Two concrete pumps ride on a carriage that two cylinders raise and lower. This part links the cylinders' rods to the carriage.

Datum: midway between the rods, y forward, z = 0 on top of the carriage's crossbar. The crossbar spans y −325 to −125 and x ±490, between two uprights; its corners are rounded to 16 mm. The rods hang down at x ±95, y 0. Each ends in an M24 stud 56 mm long below a shoulder, with a lock nut 29 mm high.

With full hoppers the rods carry 70 kN together. At full pressure they could pull 247 kN if the carriage jammed, and push 330 kN if it came down on an obstacle.

Three accumulators must stand here too, each on two M12 × 25 bolts through a 12 mm foot, at x −100, 100 and 300, y −115 and −335. Four a year.

The rods hang 125 mm ahead of the crossbar, so this is a short cantilever. A single S355 plate, 25 mm thick, is laid on the crossbar and welded to it. The rods' shoulders sit on top and the nuts below: 25 + 29 = 54 mm, which the 56 mm studs allow.

It measures 880 × 430 mm. The width leaves 50 mm to each upright for welding. The depth takes in the accumulators' bolts, which fall just outside the crossbar on both sides and screw into tapped holes.

Support begins at the crossbar's flat top, 141 mm behind the rods. If the load spreads over 440 mm there, bending is 70,000 × 141 / (440 × 25² / 6) = 215 MPa; if the whole width helps, it is half that. S355 of this thickness yields at 345 MPa, so the first figure leaves a factor of 1.6. A 20 mm plate would see 336 MPa, which leaves 3%, and a test at 125% load could bend it. The 25 mm plate, too, has to be proved by a load test.

A jam at full pressure would still bend the plate. The lift needs its own relief valves, on the lifting and the lowering side, set just above the 60 bar that full hoppers need. At 65 bar the rods push 102 kN, which makes 314 MPa in the 25 mm plate: below yield.

The model, in OpenSCAD:

```openscad
// Lift shelf. Here z = 0 is halfway through the plate, 12.5 above the crossbar's top.

$fn = 96;

EDGE_BREAK = 0.5;  // on cut edges that hands and hoses meet
CLEAR_M24 = 26;
PLATE = 25;  // at 20, full hoppers would bend it to within 3% of yield
ACCUMULATORS_X = [-100, 100, 300];
ACCUMULATOR_BOLTS = 220;
ACCUMULATOR_HOLE = 12;
MAST_RAM_X = 95;
MAST_RAM_Y = 3080;
CARRIAGE_Y = 2855;
ACCUMULATORS_Y = CARRIAGE_Y - MAST_RAM_Y;
eps = 0.1;

// A flat piece about z = 0 with rounded corners, its rim chamfered on both faces.
module broken_plate(thickness, x0, x1, y0, y1, r) {
    hull()
        for (x = [x0 + r, x1 - r], y = [y0 + r, y1 - r])
            translate([x, y, 0]) {
                cylinder(r = r, h = thickness - 2 * EDGE_BREAK, center = true);
                cylinder(r = r - EDGE_BREAK, h = thickness, center = true);
            }
}

module hole(x, y, d) {
    translate([x, y, 0])
        cylinder(d = d, h = PLATE + 2 * eps, center = true);
}

module lift_shelf() {
    difference() {
        broken_plate(PLATE, -440, 440, ACCUMULATORS_Y - 135, 70, 10);

        for (x = [-MAST_RAM_X, MAST_RAM_X])
            hole(x, 0, CLEAR_M24);

        for (x = ACCUMULATORS_X, dy = [-ACCUMULATOR_BOLTS / 2, ACCUMULATOR_BOLTS / 2])
            hole(x, ACCUMULATORS_Y + dy, ACCUMULATOR_HOLE);
    }
}

lift_shelf();
```
